This is the last gear of a toy robot's drive; it turns the wheel axle. Heights are measured from the gear case's outer floor.

Requirements:
- Driven by a pinion of 10 teeth, module 0.5, 20°, shifted by +0.25, at 12.53 mm centre distance and from 3.6 to 7.5 mm high. Reduction 4:1.
- Fixed to a 3 mm steel axle, knurled at the gear's seat. The axle's collar, 4.6 mm across, lies at 5.8 to 6.8 mm, and the gear goes on from below it.
- A boss of the case ends at 2.4 mm, below the gear. The case wall is 11 mm from the axle's centre.
- Another wheel turns from 7.5 mm upward and passes 2.1 mm from the axle's centre, so nothing here may rise to it.
- Torque 0.08 N m at most, at up to 150 rpm, in grease.
- 200,000 a year, two per robot.

A 4:1 reduction from 10 teeth makes 40, shifted by -0.25 to suit the pinion. The tips are 20.85 mm across and clear the case wall by almost 0.6 mm. At 0.08 N m the teeth carry 8 N. On a face of 3.2 mm, with a form factor of 0.35, that gives 14 MPa, which moulded acetal takes.

The torque has to pass into the axle, so the hub is 6.4 mm across and 3 mm long. Its bore of 2.97 mm is pressed over the knurl until the hub meets the collar, which sets the height without a gauge. A chamfer of 0.4 mm leads the axle in.

With another wheel turning just above, the collar needs a place of its own. I core the gear from its upper face, and the collar sinks into that recess, flush with the teeth at 6.8 mm. What remains is a web of 1.6 mm and a rim of 1.45 mm, close enough in thickness to shrink evenly.

The model, in CadQuery:

```python
"""Output gear. It is pressed over its own knurl up to the axle's collar."""

from math import acos, cos, degrees, pi, radians, sin, tan
import cadquery as cq

PIN_DRAFT = 0.6
LEAD_IN = 0.4
MODULE = 0.5
SHIFT = 0.25
WHEEL_FORM = (1.1, 0.08)  # addendum in modules, and how much the teeth are thinned
WHEEL_TEETH = 40
LOW_ROW = (3.6, 6.8)
GRIP = 0.03
AXLE_D = 3
AXLE_COLLAR = (4.6, 5.8)
OUTPUT_HUB = (6.4, 2.8)


def polar(r, angle):
    return r * cos(radians(angle)), r * sin(radians(angle))


def teeth(count, shift, z0, phase=0):
    """Involute teeth of 20 degrees; phase is in pitches from +x."""
    pressure, pitch, (addendum, thinning) = radians(20), MODULE * count / 2, WHEEL_FORM
    base, tip, root = pitch * cos(pressure), pitch + MODULE * (addendum + shift), pitch - MODULE * (1.25 - shift)
    half = (MODULE * (pi / 2 + 2 * shift * tan(pressure)) - thinning) / (2 * pitch) + tan(pressure) - pressure
    middle = (base + tip) / 2
    low, mean, high = [degrees(half - tan(acos(base / r)) + acos(base / r)) for r in (base, middle, tip)]
    step = 360 / count
    wheel = cq.Workplane("XY", origin=(0, 0, z0)).moveTo(*polar(root, phase * step - low))
    for k in range(count):
        mid = (k + phase) * step
        wheel = (
            wheel.lineTo(*polar(base, mid - low))
            .threePointArc(polar(middle, mid - mean), polar(tip, mid - high))
            .lineTo(*polar(tip, mid + high))
            .threePointArc(polar(middle, mid + mean), polar(base, mid + low))
            .lineTo(*polar(root, mid + low))
            .lineTo(*polar(root, mid + step - low))
        )
    return wheel.close()


(hub, foot), seat = OUTPUT_HUB, AXLE_COLLAR[1]
bottom, top = LOW_ROW
web = (bottom + top) / 2

# A wheel, cored to a web from one face
wheel = teeth(WHEEL_TEETH, -SHIFT, bottom, phase=0.5).extrude(top - bottom)
core = cq.Workplane("XY", origin=(0, 0, web)).circle(MODULE * WHEEL_TEETH / 2 - 2.2).extrude(top - web)

# The hub, drafted below the wheel
hub_body = (
    cq.Workplane("XZ")
    .polyline([
        (0, foot),
        (hub / 2, foot),
        (hub / 2 + (bottom - foot) * tan(radians(PIN_DRAFT)), bottom),
        (hub / 2, bottom),
        (hub / 2, seat),
        (0, seat),
    ])
    .close()
    .revolve(360, (0, 0), (0, 1))
)
bore = cq.Workplane("XY").circle((AXLE_D - GRIP) / 2).extrude(top)

result = (
    wheel.cut(core)
    .union(hub_body)
    .cut(bore)
    .edges(cq.selectors.BoxSelector((-2, -2, seat - 0.1), (2, 2, seat + 0.1), boundingbox=True))
    .chamfer(LEAD_IN)
)
```
